Two windows in the back of a robot's hollow beam, each 72 x 62 mm with 7 mm corners, let a fitter put in a stepper motor at one end and reach a belt idler's nut at the other. Each needs a removable closure, 600 a year in all. Around each window, centred on it, are four M3 threads at ±42 mm along the beam and ±33 mm across it. The beam's back is 96 mm high. The motor runs warm for two shifts a day and ends 7 mm inside the back face, so its heat must get out. There is no load beyond handling.

The closure carries nothing, so I take thin sheet that needs no bending: 5052 aluminium, 1.52 mm, laser cut, tumbled and anodised to match the beam.

At 96 x 78 mm it overlaps the window by 12 mm at the ends and 8 mm above and below, enough to surround the 3.4 mm screw holes, and it stays within the beam's 96 mm height.

Six upright slots, 44 x 4 mm at 9 mm pitch, let warm air out behind the motor. They fill a field 49 x 44 mm, inside the window, so none is blocked by the beam's wall. The idler's end needs no vent, but the same plate there saves a second part.

The part in CadQuery (millimetres):

```python
"""Hatch."""

import cadquery as cq

CLEAR = {3: 3.4, 4: 4.5, 5: 5.5, 6: 6.6, 8: 9.0}
PANEL_T = 1.52
HATCH = (96, 78)
HATCH_HOLES = (42, 33)

hatch = (
    cq.Workplane("XY")
    .box(*HATCH, PANEL_T, centered=(True, True, False))
    .edges("|Z")
    .fillet(4)
    .faces(">Z")
    .workplane()
    .rarray(2 * HATCH_HOLES[0], 2 * HATCH_HOLES[1], 2, 2)
    .hole(CLEAR[3])
    .faces(">Z")
    .workplane()
    .rarray(9, 1, 6, 1)
    .slot2D(40 + 4, 4, 90)
    .cutThruAll()
)

result = hatch
```
